- Cover the upright 24 GHz radar on a spraying drone's nose, and let its waves through all round.
- Datum: the radar base's mounting face, z up along the radar's axis.
- The base has a flat shoulder at z = 14 mm, 90 mm in diameter. A spigot stands on it, 85.8 mm in diameter at the foot, 85.5 mm at the top and 4 mm high.
- The radar's board is 72 mm wide and 20 mm deep, and ends at z = 108 mm. A central post of 16 mm diameter ends at z = 115 mm.
- The top may reach z = 130 mm.
- Full sun, crop chemicals, and water jets from any side.
- 20,000 a year; it isn't opened for service.

Radar waves rule out metal and carbon, and the sun rules out plastics that chalk or turn brittle. Unfilled ASA passes the waves and weathers well. A deep cup in this number is injection-moulded.

The shape is a plain round cup with no holes, so water has only one joint to attack. That joint is glued: the cup's bore of 86 mm slides over the spigot with 0.1 to 0.2 mm for adhesive, and its rim sits on the shoulder.

The top is flat at z = 118.7 mm and 3.7 mm thick, so the radar's post just reaches it and supports it. The side wall is 2 mm thick round the spigot, and thickens inward just above it to an even 3.7 mm. Top and side are alike so that the cup fills and cools evenly. The draft, about 0.7° on both faces, lets a cup 105 mm deep leave its mould. The board's corners stay about 3 mm clear.

The radar sets the side wall's thickness. At 24 GHz the wave is 12.5 mm long in air and about 7.3 mm in ASA (permittivity about 2.9). A wall of 2 to 2.5 mm is near a quarter of that, where the reflections from its two faces add up: about a fifth of the power is turned back each way, and the echo loses over a third. At 3.7 mm the wall is half a wave thick, and the two reflections cancel.

CAD program (CadQuery, mm):

```python
"""Front radome."""

import cadquery as cq

RADOME_R = 45
RADOME_Z = (14, 118.7)
RADOME_WALL = 3.7  # half a wave of 24 GHz in ASA

r, (z0, z1), t = RADOME_R, RADOME_Z, RADOME_WALL

result = (
    cq.Workplane("XZ")
    .polyline([
        (r, z0), (r - 1.2, z1 - 6), (r - 1.7, z1 - 5.5), (r - 1.8, z1), (0, z1), (0, z1 - t),
        (r - t - 2.4, z1 - t), (r - t - 1.2, z1 - t - 1.2),
        (r - t - 0.1, z0 + 6), (r - 2.1, z0 + 4.5), (r - 2, z0),  # the wall thickens above the base's spigot
    ])
    .close()
    .revolve(360, (0, 0, 0), (0, 1, 0))
    .faces(">Z")
    .edges()
    .fillet(4.5)
)
```
